- Centres a small gearmotor in a plastic wall, and carries the inner journal of the pinion on its shaft.
- Datum: the motor's face, z = 0.
- Wall: printed plastic from z = 0 to 1.7, possibly 0.1 thin, with a 5.5 mm reamed hole. The bush goes in from the gear side.
- Motor: pilot 4 mm across and 1.0 high; shaft 2 mm.
- Pinion: steel journal 3.47 mm across, from z = 1.2 to 1.75, where the gear's face begins. The gear must keep its end play.
- Around it: holes at radius 5.5, up to 3.6 mm wide at their mouths on the gear side.
- Load: 16 N radial at peak at 15 rpm, or less at up to 45 rpm, greased.
- Quantity: 280 a year.

Two things must run true to each other here: the motor's pilot and the pinion's journal. Both bores are therefore cut in one holding on the lathe. Phosphor bronze suits a slow, greased steel journal. The pressure is 16 N / (3.47 × 0.5 mm) = 9 MPa.

- The running bore is 3.5 mm, which leaves 0.03 mm of play.
- The pilot seat is 4.02 mm wide and 1.05 mm deep, with a small lead-in.
- The outside is 5.54 mm, a 0.04 mm press in the plastic. The motor end has a 0.15 mm chamfer, since it enters first.
- The length is 1.6 mm, less than the wall. Pressed flush with the gear side, the bush stands 0.1 mm off the motor. If the wall prints 0.1 mm thin, it still does not push on the gear.

The part in CadQuery (millimetres):

```python
"""Motor bush. Here z = 0 is its motor end, which sits 0.1 mm above the motor's face; z points to the gear."""

import cadquery as cq

MOTOR_PILOT_H = 1
MOTOR_PILOT_FIT = 4.02
BUSH_D = 5.54
BUSH_BORE = 3.5
BUSH_STEP = MOTOR_PILOT_H + 0.05
BUSH_LEAD = 0.15
BUSH_L = 1.6  # shorter than the printed wall and pressed flush with its gear side, so that a thin print leaves the pinion its end float

pilot = cq.Workplane("XY").circle(MOTOR_PILOT_FIT / 2).extrude(BUSH_STEP)

bush = (
    cq.Workplane("XY")
    .circle(BUSH_D / 2)
    .circle(BUSH_BORE / 2)
    .extrude(BUSH_L)
    .cut(pilot)
    .faces("<Z")
    .edges()
    .chamfer(BUSH_LEAD)
)

result = bush
```
